Sheets for the stator of a six-pole servo motor, 340 to a stack of 119 mm, so 1,020,000 a year. All sizes are from the motor's axis.

The stack is shrunk into an aluminium bore of 102.00 (−0.03 to 0) and needs at least 0.10 of grip. Inside it turns a rotor of 61.4 at its widest. A pole carries 2.25 mWb, at 300 Hz at top speed. There are 18 slots, each for one coil side of 49 wires of 1.0 mm, drawn in through the slot's mouth, inside an insulating liner 0.5 thick. A 3 mm pin through the housing clocks the stack: it lies 9 above the axis on the −x side, and its tip is 48.5 from the axis plane. The sheets have to hold together as one block before winding.

A million a year is work for a progressive die. At 300 Hz the sheet must be thin: 340 in 119 mm makes it 0.35, and M270-35A loses about 29 W/kg there.

The outside is 102.1, for the grip, and the bore 62, which leaves 0.3 round the rotor. The teeth have parallel sides, 5.04 wide, so their flux density stays even; the slots widen outward and hold the wires at about half copper inside the liner. The yoke behind them is 7 deep: 1.125 mWb over 7 × 119 mm² is 1.35 T. The mouths are 2.5 wide, enough for the wires to pass.

Six round grooves of 1.2 radius on the outside take weld seams that stay below the surface. They lie behind teeth, where the yoke has metal to spare, and so does the 3.1 wide notch for the pin.

The model, in CadQuery:

```python
"""Stator lamination."""

import math
import cadquery as cq

LEAD_IN = 0.5
BODY = 113
STATOR_D, STATOR_BORE = 102, 62
SHRINK_FIT = 0.1
SHEET = 0.35
STATOR_PIN_D, STATOR_PIN_L = 3, 8  # diameter and length of the ISO 2338 pin that clocks the stack
KEY_AT = (5, 9)
KEY_PLAY = 0.1
SLOTS, TOOTH_W, SLOT_MOUTH, SLOT_TOP, SLOT_FLOOR, SLOT_R = 18, 5.2, 2.5, 32, 44, 1.5
SEAMS, SEAM_R = 6, 1.2  # grooves for the stack's weld seams
LINER_PLAY = 0.08

SLOT_LEAN = 180 / SLOTS


def slot_half(radius, inset=0.0):
    """Half the width of a slot between its parallel-sided teeth."""
    angle = math.radians(SLOT_LEAN)
    return radius * math.tan(angle) - (TOOTH_W / 2 + inset) / math.cos(angle)


def mirrored(points):
    return points + [(x, -y) for x, y in reversed(points)]


PUNCH_TOP, PUNCH_FLOOR = SLOT_TOP - LINER_PLAY, SLOT_FLOOR + LINER_PLAY
SLOT_OUTLINE = mirrored([(STATOR_BORE / 2 - 1, SLOT_MOUTH / 2), (PUNCH_TOP, SLOT_MOUTH / 2), (PUNCH_TOP, slot_half(PUNCH_TOP, -LINER_PLAY)),
                         (PUNCH_FLOOR, slot_half(PUNCH_FLOOR, -LINER_PLAY))])

slot = cq.Workplane("XY").polyline(SLOT_OUTLINE).close().extrude(SHEET).edges("|Z and >X").fillet(SLOT_R)
slots = cq.Workplane("XY").polarArray(0, 0, 360, SLOTS).eachpoint(lambda loc: slot.val().moved(loc))

sheet = (
    cq.Workplane("XY")
    .circle((STATOR_D + SHRINK_FIT) / 2)
    .circle(STATOR_BORE / 2)
    .extrude(SHEET)
    .cut(slots)
)
seams = cq.Workplane("XY").polarArray(STATOR_D / 2, SLOT_LEAN, 360, SEAMS).circle(SEAM_R).extrude(SHEET)
key_notch = (
    cq.Workplane("XY")
    .center(-BODY / 2, KEY_AT[1])
    .rect(2 * (STATOR_PIN_L + LEAD_IN), STATOR_PIN_D + KEY_PLAY)
    .extrude(SHEET)
)

result = sheet.cut(seams).cut(key_notch)
```
